This is the foot of a desk-top animatronic head. It carries the neck, the electronics and two batteries. Datum: neck axis at x = y = 0, y to the rear.

- Neck: a 16 mm square pin enters by 5 mm, held from below by an M3 x 6 pan-head screw that needs 3 mm of thread in the pin. A 50 mm round column stands around it.
- Bending load through the neck: 5.5 N m.
- Head: 0.35 kg, its centre moving up to 38 mm ahead of the axis and up to 24 mm to either side. It must not tip.
- Electronics tray: 87.8 x 55.8 mm, centred at y = 76, with M3 screws at ±38 and ±22 mm from its centre, entering 3.2 mm.
- Two batteries under the tray, 48.5 x 26.5 x 17.5 mm, plus 2.5 mm for the snaps. They load from the rear and come out without pulling the leads.
- Battery door: 61.4 x 17.7 mm, on one central M3 screw at y = 103.9, entering 3.6 mm.
- Four adhesive pads, 12 mm across and 3 mm thick.
- Print bed 220 x 220 mm; 200 a year, no tooling.

Tipping sets the plan. The front pads sit at y = -42, 4 mm ahead of the furthest point that the head's centre reaches, and 32 mm to each side, outside its 24 mm swing. The plate is 140 x 173 mm and fits the bed. It is printed in PLA, flat on its underside.

The plate is 10 mm thick. The 5 mm socket leaves 5 mm below, shared between a 2.5 mm recess for the screw head and 2.5 mm of plastic under it. The screw then reaches 3.5 mm into the pin.

The batteries are sunk 8.5 mm into the plate, which keeps the tray low and leaves a 1.5 mm floor. A 16 mm wide slot from below runs 17 mm ahead of each bay, so a fingertip can push the battery out by its front end. The rib between the bays takes the door's screw. A 2.4 mm wall and four 8 mm posts carry the tray, with brass inserts in the posts. The pad recesses are 2 mm deep, so the pads stand 1 mm proud.

CAD program (CadQuery, mm):

```python
"""Base."""

import cadquery as cq

PUSH, RUN = 0.2, 0.3  # clearance on the size: pushed together, running
LEAD = 0.4  # lead-in and bed chamfers
M3_CLEAR = 3.4
M3_HEAD_ROOM = 6.5
INSERT_D = 4.0
INSERT_L = 4
FOOT_D, FOOT_H, FOOT_SINK = 12, 3, 2
FEET = [(s * x, y) for x, y in ((32, -42), (52, 80)) for s in (1, -1)]
BASE_W, BASE_T, BASE_FRONT, BASE_REAR, BASE_NOSE, BASE_FRONT_R, BASE_REAR_R = 140, 10, -65, 108, 50, 25, 30
BASE_Z = FOOT_H - FOOT_SINK
BASE_TOP = BASE_Z + BASE_T
SQUARE, SQUARE_SINK, SQUARE_WALL = 16, 5, 2.5  # the square pin and its socket
BATTERY = (26.5, 48.5, 17.5)  # IEC 6LR61 at its largest, with its studs
BAY_SINK, BAY_FRONT, BAY_RIB, BAY_PLAY = 8.5, 52, 8, 0.5
BAY_W, BAY_Z = BATTERY[0] + BAY_PLAY, BASE_TOP - BAY_SINK
BAYS_W, BATTERY_X = 2 * BAY_W + BAY_RIB, (BAY_W + BAY_RIB) / 2
FINGER_W, FINGER_Y, FINGER_H = 16, (35, 85), 8  # a slot from below, in which a fingertip pushes the battery out
BOARD_W = 84
BOARD_D = 52
BOARD_Y = 76
POST_TOP = BAY_Z + BATTERY[2] + BAY_PLAY
BOARD_HOLES = [(x, y) for x in (-38, 38) for y in (-22, 22)]
POST_D = 8
CASE_WALL = 1.6
CASE_W, CASE_D, PLINTH_WALL = BOARD_W + 2 * (RUN + CASE_WALL), BOARD_D + 2 * (RUN + CASE_WALL), 2.4
DOOR_Y, DOOR_SCREW_Z = BOARD_Y + CASE_D / 2, (BAY_Z + POST_TOP) / 2
SIDES = (1, -1)


def block(x, y, z):
    """A box between two values on each axis."""
    size = (abs(x[1] - x[0]), abs(y[1] - y[0]), abs(z[1] - z[0]))
    return cq.Workplane("XY", origin=(min(x), min(y), min(z))).box(*size, centered=False)


def about(middle, size):
    return middle - size / 2, middle + size / 2


def square_socket(top, depth):
    """The socket of the square pin, with a lead-in at its top."""
    side = SQUARE + PUSH
    lead_in = (
        cq.Workplane("XY", origin=(0, 0, top - LEAD))
        .rect(side, side)
        .workplane(offset=LEAD)
        .rect(side + 2 * LEAD, side + 2 * LEAD)
        .loft()
    )
    return block(about(0, side), about(0, side), (top - depth, top)).union(lead_in)


half, shoulder = BASE_W / 2, BASE_FRONT + (BASE_W - BASE_NOSE) / 2
base = (
    cq.Workplane("XY")
    .polyline([
        (BASE_NOSE / 2, BASE_FRONT), (half, shoulder), (half, BASE_REAR),
        (-half, BASE_REAR), (-half, shoulder), (-BASE_NOSE / 2, BASE_FRONT),
    ])
    .close()
    .extrude(BASE_T)
)
base = base.edges("|Z").filter(lambda e: e.Center().y < 0).fillet(BASE_FRONT_R)
base = base.edges("|Z").edges(">Y").fillet(BASE_REAR_R)
base = base.faces("<Z").edges().chamfer(LEAD)
base = (
    base
    .cut(cq.Workplane("XY").pushPoints(FEET).circle((FOOT_D + 1) / 2).extrude(FOOT_SINK))
    .cut(square_socket(BASE_T, SQUARE_SINK))
    .cut(cq.Workplane("XY").circle(M3_HEAD_ROOM / 2).extrude(BASE_T - SQUARE_SINK - SQUARE_WALL))
    .cut(cq.Workplane("XY").circle(M3_CLEAR / 2).extrude(BASE_T))
)

# the plinth under the board's case
floor, top = BASE_T - BAY_SINK, POST_TOP - BASE_Z
base = base.union(
    cq.Workplane("XY", origin=(0, BOARD_Y, BASE_T))
    .rect(CASE_W, CASE_D)
    .rect(CASE_W - 2 * PLINTH_WALL, CASE_D - 2 * PLINTH_WALL)
    .extrude(top - BASE_T)
)

# two battery bays in it with level floors, open to the rear, and the rib that the door is screwed to
base = (
    base
    .union(block(about(0, BAYS_W), (BOARD_Y - CASE_D / 2, BAY_FRONT), (BASE_T, top)))
    .cut(block(about(0, BAYS_W), (BAY_FRONT, BASE_REAR), (floor, top)))
    .union(block(about(0, BAY_RIB), (BAY_FRONT, DOOR_Y), (floor, top)))
    .cut(
        cq.Workplane("XZ", origin=(0, DOOR_Y, DOOR_SCREW_Z - BASE_Z))
        .circle(INSERT_D / 2)
        .extrude(INSERT_L + 1)
    )
)
fingers = (
    cq.Workplane("XY")
    .pushPoints([(s * BATTERY_X, sum(FINGER_Y) / 2) for s in SIDES])
    .rect(FINGER_W, FINGER_Y[1] - FINGER_Y[0])
    .extrude(FINGER_H)
    .edges("|Z")
    .fillet(FINGER_W / 4)
)
base = base.cut(fingers)

# posts of the board
posts = (
    cq.Workplane("XY", origin=(0, BOARD_Y, BASE_T))
    .pushPoints(BOARD_HOLES)
    .circle(POST_D / 2)
    .extrude(top - BASE_T)
)
inserts = (
    cq.Workplane("XY", origin=(0, BOARD_Y, top - INSERT_L - 1))
    .pushPoints(BOARD_HOLES)
    .circle(INSERT_D / 2)
    .extrude(INSERT_L + 1)
)
base = base.union(posts).cut(inserts)

result = base
```
